Twenty-four coil ends of 0.67 mm wire must reach four bare copper rings at the rear of a 230 V motor, and this piece holds the rings apart and guides the wires to them. The rings are strips 0.8 mm thick and 3 mm high on radii of 24.8, 28, 31.2 and 34.4 mm, each running 352° from 274°; the wires rise 0.85 mm inside their rings' radii, 10° before each of twelve teeth (first at 0°) for the innermost ring and 10° after for 28, 34.4 and 31.2 mm in turn. It rests on caps whose outer walls, 14 mm wide at radii of 40.9 to 42.2 mm, leave gaps midway between the teeth, it must leave a 44 mm bore free and fit inside an 86 mm one that narrows to 73 mm at 3.5 mm above the caps, and 20,000 are needed yearly.

Bare rings at different phases need fixed walls between them, so I mould a PBT-GF30 tray with four grooves. Each is 1 mm wide for the 0.8 mm strip and 4 mm deep, so the 3 mm strip lies below the rim. About 2.1 mm of plastic is left between grooves.

Threading 24 thin wires is the slow part of the job. Each hole therefore starts as a 2 mm funnel under the 1.5 mm floor and narrows to 1.2 mm, opening into the side of its own groove. At least 1.1 mm of plastic remains to the next ring's groove.

The tray is 45 mm inside and 85.2 mm outside. Its rim steps down to the plain floor beyond 36 mm radius, so that it enters the narrower bore. Four lugs, 7.4 mm wide and 3 mm deep, drop between the caps' walls to centre and clock it.

The part in build123d (millimetres):

```python
"""Link ring."""

from math import cos, radians, sin
from build123d import *

CORE_DRAFT = 2
TEETH = 12
TRAY_IN, TRAY_RIM, TRAY_OUT, TRAY_FLOOR, TRAY_DEPTH = 22.5, 36, 42.6, 1.5, 4
BUS_THICK = 0.8
BUS_PLAY = 0.2
BUS_START = 274
BUS_SWEEP = 352
PHASES = "WUV"  # from tooth to tooth: U, V, W turn the shaft clockwise, seen from its end (IEC 60034-8)
BUS_RADIUS = {"N": 24.8, "W": 28, "V": 31.2, "U": 34.4}
FORK_ANGLE = 10
END_HOLE, END_INSET = 1.2, 0.85  # a coil end rises beside its ring
TOOTH_PITCH = 360 / TEETH


def polar(radius, angle):
    return (radius * cos(radians(angle)), radius * sin(radians(angle)))


def section(profile):
    """A profile as a face, to be revolved about z."""
    with BuildSketch(Plane.XZ) as half:
        with BuildLine():
            Polyline(*profile, close=True)
        make_face()
    return half.sketch


COIL_ENDS = [(bus, k * TOOTH_PITCH + side * FORK_ANGLE) for k in range(TEETH) for bus, side in ((PHASES[k % 3], 1), ("N", -1))]


def end_way():
    """A coil end's funnel and hole in the link ring."""
    r, top = END_HOLE / 2, TRAY_FLOOR + TRAY_DEPTH
    with BuildPart() as way:
        revolve(section([(0, 0), (r + 0.4, 0), (r, TRAY_FLOOR), (r + 0.05, top), (0, top)]), Axis.Z)
    return way.part


top = TRAY_FLOOR + TRAY_DEPTH
with BuildPart() as ring:
    revolve(section([(TRAY_IN, 0), (TRAY_OUT, 0), (TRAY_OUT, TRAY_FLOOR), (TRAY_RIM + 0.1, TRAY_FLOOR), (TRAY_RIM, top), (TRAY_IN + 0.1, top)]), Axis.Z)
    with BuildPart(mode=Mode.PRIVATE) as grooves:
        for radius in BUS_RADIUS.values():
            inner, outer = radius - (BUS_THICK + BUS_PLAY) / 2, radius + (BUS_THICK + BUS_PLAY) / 2
            revolve(section([(inner, TRAY_FLOOR), (outer, TRAY_FLOOR), (outer + 0.05, top), (inner - 0.05, top)]), Axis.Z, BUS_SWEEP + 1)
    with PolarLocations(0, 1, BUS_START - 0.5):
        add(grooves.part, mode=Mode.SUBTRACT)
    with Locations(*[polar(BUS_RADIUS[bus] - END_INSET, angle) for bus, angle in COIL_ENDS]):
        add(end_way(), mode=Mode.SUBTRACT)
    with BuildSketch():  # four lugs centre it between the tooth caps
        with PolarLocations(TRAY_OUT - 0.8, 4, TOOTH_PITCH / 2):
            RectangleRounded(1.2, 7.4, 0.5)
    extrude(amount=-3, taper=CORE_DRAFT)

result = ring.part
```
